- Covers the small belt drive on the left of a robot's forearm.
- Datum: wrist axis and the forearm's mid-plane. z points to the hand, x to the front, y outward.
- Seat: the casting's flat side at y = 33 mm. It runs from z = -122 mm, where it is about 97 mm wide in x, to a round end of about 45 mm radius on the wrist axis.
- Threads: M2.5 at (±42, -114) and (±24.3, 31.1) in x and z.
- The pulleys' end screws reach y = 47.5 mm at (0, 0) and (17, -84).
- Under the pulleys, on the same seat, stand the reducer's flange, 34 mm in radius about the wrist axis with screw heads up to y = 41 mm, and the motor's plate, which reaches z = -118 mm and slides 1.5 mm either way to tension the belt.
- The neighbouring elbow is 51 mm from mid-plane to side, and the forearm should run flush with it. The elbow's end face lies at z = -123 mm and turns against the cover.
- No load but handling; indoor laboratory, IP40.
- Yearly need: 1,500.

Width decides this part. Between the highest screw at 47.5 mm and the flush outside at 51 mm there are 3.5 mm. A 2.4 mm wall uses most of that and leaves about 1 mm of air over the screw.

It is injection moulded in ABS, which suits a thin curved shell in this number. The outside carries on the forearm's shape and rounds off about the wrist axis.

The end toward the elbow is closed by a 2.4 mm wall, since the elbow turns past it at 1 mm and the belt should not be open there. That wall has 1.5° of draft.

Four sunk screws hold the cover, each on a 3 mm floor next to the casting. The two bosses near the closed end stand so close to it that a narrow slot would remain. I run them into the wall, which avoids a thin blade of steel in the mould there. A run-in 7.3 mm wide would stop 0.2 mm short of the cover's side, and leave a groove up to 1.8 mm deep that needs a feather of steel itself. Each is therefore 8.1 mm wide, nearly as wide as its 8.3 mm boss, and runs 0.2 mm into the side.

The part in CadQuery (millimetres):

```python
"""Left forearm cover."""

import math
import cadquery as cq

FOREARM_LENGTH = 300
DRAFT = 1.5
COVER_WALL = 2.4
CLEAR, HEAD = 2.9, 4.5  # of an M2.5 screw, ISO 4762


def polar(radius, angle):
    return radius * math.cos(math.radians(angle)), radius * math.sin(math.radians(angle))


ELLIPSE_POLES = [(1, 0.3314), (0.8657, 0.6314)]  # inner poles of a quarter ellipse, as a Bezier curve
FOREARM_ROWS = [(-126, -50, 50, 51, 0.8), (-60, -49, 49, 51, 0.72), (0, -47.5, 47.5, 51, 0.65)]  # z, back, front, half, full
FOREARM_STEP = 20
J4_SEAM = 177
J4_GAP = 1
FOREARM_BACK = J4_SEAM + J4_GAP - FOREARM_LENGTH
FOREARM_SEAM = 33
FOREARM_SPOTS = [(x * 42, -114) for x in (-1, 1)] + [polar(39.5, 90 + a * 38) for a in (-1, 1)]


def row_at(rows, z):
    """A row's values at z, on curves that pass through the rows without overshoot, and run level into a barrel."""
    steps = [b[0] - a[0] for a, b in zip(rows, rows[1:])]
    rates = [[(v - u) / h for u, v in zip(a[1:], b[1:])] for a, b, h in zip(rows, rows[1:], steps)]
    inner = [[2 * p * q / (p + q) if p * q > 0 else 0 for p, q in zip(a, b)] for a, b in zip(rates, rates[1:])]
    slopes = [rates[0], *inner, [0] * 4]
    k = max(i for i, row in enumerate(rows[:-1]) if i == 0 or row[0] <= z)
    t, h = (z - rows[k][0]) / steps[k], steps[k]
    return [
        (1 + 2 * t) * (1 - t) ** 2 * a + t * (1 - t) ** 2 * h * p + t * t * (3 - 2 * t) * b + t * t * (t - 1) * h * q
        for a, b, p, q in zip(rows[k][1:], rows[k + 1][1:], slopes[k], slopes[k + 1])
    ]


def section(z, back, front, half, full):
    """Four quarters between an ellipse and a rectangle. Full sections lean in from the parting at Y = 0 by the draft."""
    a, lean = (front - back) / 2, half * math.tan(math.radians(DRAFT)) * min(1, 4 * full)
    middle = (back + front) / 2
    poles = [(u + full * (1 - u), v + full * (1 - v)) for u, v in ELLIPSE_POLES]
    poles = [(1, 0), *poles, *[(v, u) for u, v in poles[::-1]], (0, 1)]
    return [
        cq.Edge.makeBezier([cq.Vector(middle + x * u * (a - lean * v), y * v * half, z) for u, v in poles[:: x * y]])
        for x, y in ((1, 1), (-1, 1), (-1, -1), (1, -1))
    ]


def skin(wall=0):
    """The forearm's outside, lofted through its rows and turned round its joint axis; with wall, the room inside."""
    rows = FOREARM_ROWS
    count, sections = round((rows[-1][0] - rows[0][0]) / FOREARM_STEP), []
    for k in range(count + 1):
        z = rows[0][0] + (rows[-1][0] - rows[0][0]) * k / count
        row, below, above = (row_at(rows, z + dz) for dz in (0, -0.5, 0.5))
        thick = [wall if k in (0, count) else wall * math.hypot(1, b - a) for a, b in zip(below, above)]
        sections.append(section(z, row[0] + thick[0], row[1] - thick[1], row[2] - thick[2], row[3]))
    sleeve = cq.Solid.makeLoft([cq.Wire.assembleEdges(edges) for edges in sections])

    right, left = sections[-1][3], sections[-1][0]
    start, end = left.endPoint(), right.startPoint()
    profile = cq.Wire.assembleEdges([right, left, cq.Edge.makeLine(start, end)])
    barrel = cq.Solid.revolve(cq.Face.makeFromWires(profile), 180, start, end)

    faces = cq.Workplane(obj=sleeve).faces("not >Z").vals() + cq.Workplane(obj=barrel).faces("not %PLANE").vals()
    return cq.Workplane(obj=cq.Solid.makeSolid(cq.Shell.makeShell(faces)))


COVER_FLOOR = 3  # under a screw's head


def cover_zone(inset=0, below=0):
    """All that lies outside the seam, with draft on the cover's lower end."""
    start, rise = FOREARM_BACK + inset, math.tan(math.radians(DRAFT))
    outline = [
        (FOREARM_SEAM - below, start - below * rise),
        (FOREARM_SEAM + 40, start + 40 * rise),
        (FOREARM_SEAM + 40, start + 260),
        (FOREARM_SEAM - below, start + 260),
    ]
    return cq.Workplane("YZ").polyline(outline).close().extrude(140, both=True)


def cone(r1, r2, height, x, y, z):
    """A cone that widens outwards from the seam."""
    return cq.Workplane(obj=cq.Solid.makeCone(r1, r2, height, cq.Vector(x, y, z), cq.Vector(0, 1, 0)))


room = skin(COVER_WALL).intersect(cover_zone(COVER_WALL, 1))
cover = skin().intersect(cover_zone()).cut(room)

# Tapered screw bosses, which end inside the wall. Those near the lower end run into it.
r, rise = HEAD / 2 + 1.9, 35 * math.tan(math.radians(1))
core = skin(COVER_WALL / 2)
for x, z in FOREARM_SPOTS:
    boss = cone(r, r + rise, 35, x, FOREARM_SEAM, z)
    if z < FOREARM_BACK + 3 * r:
        w = r - 0.1
        web = (
            cq.Workplane("XY", origin=(x, FOREARM_SEAM, z))
            .polyline([(-w, 0), (w, 0), (w + rise, 35), (-w - rise, 35)])  # wide enough to run into the cover's side too
            .close()
            .extrude(FOREARM_BACK + COVER_WALL / 2 - z)
        )
        boss = boss.union(web)
    cover = cover.union(boss.intersect(core))

# Counterbores and holes of the screws.
hole, well = CLEAR / 2, HEAD / 2 + 0.35
for x, z in FOREARM_SPOTS:
    cover = cover.cut(cone(hole, hole + 0.05, COVER_FLOOR, x, FOREARM_SEAM, z))
    cover = cover.cut(cone(well, well + rise, 35, x, FOREARM_SEAM + COVER_FLOOR, z))

result = cover
```
